A loose strip is needed to take up the play between the two sliding plates of a microscope stage. It travels with the upper plate. Lengths count from that plate's front end, heights from the fixed plate's underside.

- Gap: between parallel 60° flanks, 3 mm wide measured level, 6.5 mm high, 113 mm long, open below and at both ends; it lies on the left, seen from the front, and the fixed plate widens upward
- Both plates: hard anodised aluminium; the fixed one slides along the strip by 50 mm
- Adjustment: three level M2.5 screws in the upper plate, at 39, 71 and 103 mm, height 3.25 mm, flat-ended
- The strip must travel with the upper plate, not creep out, and not lift when the screws are tightened
- A 20 N hand may rest on the stage; no play may be felt
- Greased, 5 to 40 °C, wiped nearby with 70% ethanol
- 2,000 a year

The strip has to slide on hard anodised aluminium and be pushed evenly by three screws. Brass C360 suits both: it is softer than the anodised flank, so the cheap strip wears first, and it runs smoothly with grease.

I saw it from drawn strip whose edges are already bevelled, so the long faces need no milling. It is 105 mm long and ends 4 mm inside the plate at each end. At 6.3 mm high it starts 0.1 mm below the gap's roof and 0.1 mm above its open bottom, so it can only bear on its flanks.

The end of a level screw would slip along a 60° face. Each screw therefore gets a flat-bottomed dimple, 3 mm across and 1 mm deep at its centre, whose floor is square to the screw. The fixed plate's overhanging flank still turns half of each screw's force down the slope, more than greased faces hold by friction. The strip therefore never lifts, but settles by up to 0.25 mm, until the dimples' upper walls rest on the 2.5 mm screws; its lower edge is then up to 0.15 mm below the fixed plate's underside. The dimples also hold the strip lengthwise, so it needs no pin or end stop. About 0.9 mm of brass is left under each at its thinnest, and the sliding face stays whole.

The strip is 2.9 mm wide measured level, which is 2.51 mm square to its faces. At 3 mm, the full width of the gap, it might not go in, and the screws would have no play to take up. The 0.1 mm to spare lies on the screws' side, and the screws bridge it and press the strip against the fixed plate.

The part in OpenSCAD (millimetres):

```openscad
// Y gib, in its place in the microscope: the upper plate's front end is at y = -59,
// the fixed plate's underside at z = 135 and its middle at x = 0.

$fn = 96;

GIB = 2.9;  // measured level, 0.1 less than the gap
DOVETAIL = 60;
STAGE_Y = [-59, 54];
STAGE_Z = 135;
CHANNEL_Z = 141.5;
LOWER_X = 43.5;
Y_GIB_SCREWS = [-20, 12, 44];

function gib_section(half, depth) =
    [for (p = [[0.1, 0], [0.1, GIB], [depth - 0.1, GIB], [depth - 0.1, 0]])
        [-half - p[0] / tan(DOVETAIL) - p[1], p[0]]];

// The floor of the dimples, on which a gib's screws bear.
function gib_seat(half, depth) = -half - depth / 2 / tan(DOVETAIL) - GIB + 1;

difference() {
    translate([0, STAGE_Y[1] - 4, STAGE_Z])
        rotate([90, 0, 0])
            linear_extrude(STAGE_Y[1] - STAGE_Y[0] - 8)
                polygon(gib_section(LOWER_X, CHANNEL_Z - STAGE_Z));

    for (y = Y_GIB_SCREWS)
        translate([gib_seat(LOWER_X, CHANNEL_Z - STAGE_Z), y, (STAGE_Z + CHANNEL_Z) / 2])
            rotate([0, -90, 0])
                cylinder(d = 3, h = GIB);
}
```
